Wheel for a small climbing toy, without the tyre. The vehicle weighs about 180 g and should get over edges up to 50 mm high, well above its axles.

The tyre is a rubber ring of oval section, 4.4 mm wide, with a free bore of 48.1 mm. Before fitting it measures 58.4 mm across. Its middle runs 50.2 mm from the vehicle's centre plane.

The axle is a steel hexagon, 3.0 mm across flats, and ends 52.0 mm from that plane. A hub on the axle ends at 42.6 mm and must be held there by the wheel. A chain beside it reaches out to 41.7 mm. In the wheel's own plane nothing comes within 60 mm of the axle; outboard, stay inside 65 mm.

Allow for 20 N on any one wheel, and for the full 0.10 N m of the drive. A child pushes it on by hand with less than 30 N and must be able to take it off again. 240,000 a year.

An edge higher than the axle defeats a plain round wheel. This one has three sockets along a spoke, on centre and 7.5 and 15 mm off. On the outermost it works as a crank, whose tyre swings 44 mm from the axle; 50 mm edges are to be tested.

Each socket is a hexagon that drives by its flats, with three crush ribs 3.5 mm long to hold the wheel on. I reckon on 10 to 23 N when new, to be tested. The axle stops on the socket's floor, and the hubs end at 42.6 mm, where they shut in the neighbour and clear the chain by 0.9 mm.

The rim is 49.6 mm across, so the tyre stretches by 3% and grips. Tabs 1.5 mm high keep it from rolling off. Six outer and six inner ones alternate round the rim, so the ABS moulding has no undercut.

The face is 1.2 mm thick, with six windows and a rib behind each spoke.

The part in CadQuery (millimetres):

```python
"""Wheel."""

import math
import cadquery as cq

RIB = 1.0
DRAFT = 1.0  # degrees
FINE_DRAFT = 0.6  # on ribs, fins and sockets
SHAFT_AF = 3.0
SHAFT_LENGTH = 104.0
HEX_SLIP = SHAFT_AF + 0.05  # every socket slides on freely and drives by its flats
GRIP_AF, GRIP_WIDE, GRIP_RAMP, GRIP_LAND = SHAFT_AF - 0.2, 0.25, 0.6, 2.8  # three crush ribs, in the sockets that must also hold on
HUB_GRIP = 3.5
HUB_R = 3.2
END_PLAY = 0.3  # to each side of the chassis, when the wheels are pushed home on the axle's ends
CHAIN_Y = 36.3  # the chain's middle, from the vehicle's centre plane
WHEEL_Y = 50.2
SPOKES, WHEEL_WALL = 6, 1.2
RIM_R, RIM_HALF, TAB_R, TAB_THICK = 24.8, 3.25, 26.3, 1.1
OUTER_TAB, INNER_TAB = 13, 36  # degrees of rim
WINDOW_IN, WINDOW_OUT, WINDOW_NARROW, WINDOW_WIDE = 12.8, 22.0, 3.2, 8.2
DIMPLE_AT, DIMPLE_D, DIMPLE_DEEP = 21.0, 1.5, 0.5
CROWN_R, CROWN_HIGH, FIN_IN, FIN_R, FIN_HIGH, BEAD_R, BEAD_ARC, BEAD_HIGH = 5.3, 2.4, 1.2, 8.0, 4.0, 8.2, 70, 0.8
SPOKE_RIB = (-2.6, -1.6)  # its edge at the hub and at the rim
SOCKETS = (0, 7.5, 15.0)  # on the inner face: the first for level ground, the others make the wheel a crank that steps up high obstacles
YOKE_OUT = 29.7
SHORT_HUB = CHAIN_Y - YOKE_OUT - END_PLAY
WHEEL_HUB_Y = CHAIN_Y + SHORT_HUB


def slope(degrees):
    return math.tan(math.radians(degrees))


def around(part, count, start=0):
    """Copies of the part, evenly turned about the z axis."""
    return cq.Workplane("XY").polarArray(0, start, 360, count).eachpoint(lambda loc: part.val().moved(loc))


def blade(points, thick, root, way=1):
    """A plate with this x-z profile, `thick` at the level `root` and thinning by the draft up (way 1) or down (-1)."""
    levels = (min(z for _, z in points) - 1, max(z for _, z in points) + 1)
    low, high = (thick / 2 - way * (z - root) * slope(FINE_DRAFT) for z in levels)
    wedge = (
        cq.Workplane("YZ")
        .polyline([(-low, levels[0]), (low, levels[0]), (high, levels[1]), (-high, levels[1])])
        .close()
        .extrude(max(x for x, _ in points) + 1, both=True)
    )
    return cq.Workplane("XZ").polyline(points).close().extrude(thick, both=True).intersect(wedge)


def boss(radius, start, end):
    """A drafted round boss on the z axis that narrows from `start` to `end`."""
    tip = radius - abs(end - start) * slope(DRAFT)
    return turned([(0, start), (radius, start), (tip, end), (0, end)])


def turned(points, arc=360):
    """The solid of revolution about z of these (r, z) points, symmetric about +x."""
    solid = cq.Workplane("XZ").polyline(points).close().revolve(arc, (0, 0, 0), (0, 1, 0))
    return solid.rotate((0, 0, 0), (0, 0, 1), -arc / 2) if arc < 360 else solid


def hex_socket(middle, mouth, long, across=HEX_SLIP):
    """The sliding fit for a hexagon: a parallel land centred on z = middle, which opens with draft and a lead-in toward the mouth."""
    way = math.copysign(1, mouth - middle)
    land = middle + way * long / 2
    flat = across / 2 + abs(mouth - land) * slope(FINE_DRAFT)
    corner = flat / math.cos(math.pi / 6)
    over_corners = across / math.cos(math.pi / 6)
    opening = (
        cq.Workplane("XY", origin=(0, 0, land))
        .polygon(6, over_corners)
        .workplane(offset=mouth - land)
        .polygon(6, 2 * corner)
        .loft(ruled=True)
    )
    lead_in = turned([(0, mouth), (corner + 0.15, mouth), (corner - 0.45, mouth - way * 0.6), (0, mouth - way * 0.6)])
    return (
        cq.Workplane("XY", origin=(0, 0, middle))
        .polygon(6, over_corners)
        .extrude(long / 2, both=True)
        .union(opening)
        .union(lead_in)
    )


def gripping_socket(floor, mouth, grip):
    """A sliding fit with a crush rib on every second flat. The ribs run `grip` from the floor and then fade, so the core pin draws straight out."""
    way, high = math.copysign(1, mouth - floor), (HEX_SLIP - GRIP_AF) / 2
    land = min(GRIP_LAND, abs(mouth - floor) - 0.7)
    sections = []
    for along, crest in ((0, GRIP_AF / 2), (grip, GRIP_AF / 2), (grip + GRIP_RAMP, GRIP_AF / 2 + 1.5 * high)):
        z = floor + way * along
        corners = [(0, crest, z), (GRIP_WIDE, crest + 2 * high, z), (-GRIP_WIDE, crest + 2 * high, z)]
        sections.append(cq.Wire.makePolygon([cq.Vector(*p) for p in corners], close=True))
    rib = cq.Workplane(obj=cq.Solid.makeLoft(sections, True))
    return hex_socket(floor + way * land / 2, mouth, land).cut(around(rib, 3))


def make_wheel():
    """z = 0 is the tyre's middle, +z is outboard. The outer and inner tabs alternate, so the rim has no undercut."""
    back, lean = RIM_HALF - WHEEL_WALL, 2 * RIM_HALF * slope(DRAFT)
    hub_end, shaft_end = WHEEL_HUB_Y - WHEEL_Y, SHAFT_LENGTH / 2 - WHEEL_Y
    rim_in, lip = RIM_R - WHEEL_WALL - 0.1, RIM_HALF - TAB_THICK
    window = (
        cq.Workplane("XY", origin=(0, 0, back))
        .polyline([(WINDOW_IN, -WINDOW_NARROW), (WINDOW_OUT, -WINDOW_WIDE - 0.6), (WINDOW_OUT + 1, 0), (WINDOW_OUT, WINDOW_WIDE + 0.6), (WINDOW_IN, WINDOW_NARROW)])
        .close()
        .extrude(WHEEL_WALL)
        .intersect(cq.Workplane("XY", origin=(0, 0, back)).circle(WINDOW_OUT).extrude(WHEEL_WALL))
        .edges("|Z")
        .filter(lambda e: abs(e.Center().y) > 1)
        .fillet(1.0)
    )
    rib = blade([(HUB_R - 0.8, back + 0.3), (rim_in + 0.6, back + 0.3), (rim_in + 0.6, SPOKE_RIB[1]), (HUB_R - 0.8, SPOKE_RIB[0])], RIB + 0.1, back, -1)
    fin = blade([(FIN_IN, RIM_HALF - 0.3), (FIN_R, RIM_HALF - 0.3), (FIN_R - 0.3, RIM_HALF + 1.2), (CROWN_R - 1.3, RIM_HALF + FIN_HIGH), (FIN_IN + 0.1, RIM_HALF + FIN_HIGH)], 1.2, RIM_HALF)
    outer_tab = turned([(RIM_R - 0.5, lip), (TAB_R, lip), (TAB_R, RIM_HALF), (RIM_R - 0.5, RIM_HALF)], OUTER_TAB)
    inner_tab = turned([(RIM_R - 0.5, -RIM_HALF), (TAB_R, -RIM_HALF), (TAB_R, -lip), (RIM_R + lean + 0.02, -lip), (RIM_R + 0.03, RIM_HALF), (RIM_R - 0.5, RIM_HALF)], INNER_TAB)

    wheel = (
        turned([(0, RIM_HALF), (RIM_R, RIM_HALF), (RIM_R - lean, -RIM_HALF), (rim_in + lean, -RIM_HALF), (rim_in, back), (0, back)])
        .edges(cq.selectors.NearestToPointSelector((0, 0, back)))
        .fillet(0.6)
        .union(around(outer_tab, SPOKES))
        .union(around(rib, SPOKES))
        .union(around(inner_tab, SPOKES, 180 / SPOKES))
        .cut(around(window, SPOKES, 180 / SPOKES))
    )
    dimples = (
        cq.Workplane("XY", origin=(0, 0, RIM_HALF))
        .polarArray(DIMPLE_AT, 0, 360, SPOKES)
        .circle(DIMPLE_D / 2)
        .extrude(DIMPLE_DEEP, both=True)
    )
    wheel = wheel.cut(dimples)

    # the spinner on the outer face: a ring, three fins round an open middle, and three beads
    crown = turned([(CROWN_R - 1.2, RIM_HALF), (CROWN_R, RIM_HALF), (CROWN_R - 0.1, RIM_HALF + CROWN_HIGH), (CROWN_R - 1.1, RIM_HALF + CROWN_HIGH)])
    bead = turned([(BEAD_R - 1, RIM_HALF), (BEAD_R, RIM_HALF), (BEAD_R, RIM_HALF + BEAD_HIGH), (BEAD_R - 1, RIM_HALF + BEAD_HIGH)], BEAD_ARC)
    wheel = wheel.union(crown).union(around(fin, 3)).union(around(bead, 3, 60))

    # three like sockets along a spoke; the axle's end stops on their floors
    hub = boss(HUB_R, back + 0.2, hub_end)
    socket = gripping_socket(shaft_end, hub_end, HUB_GRIP)
    for r in SOCKETS:
        wheel = wheel.union(hub.translate((-r, 0, 0)))
    for r in SOCKETS:
        wheel = wheel.cut(socket.translate((-r, 0, 0)))
    return wheel


result = make_wheel()
```
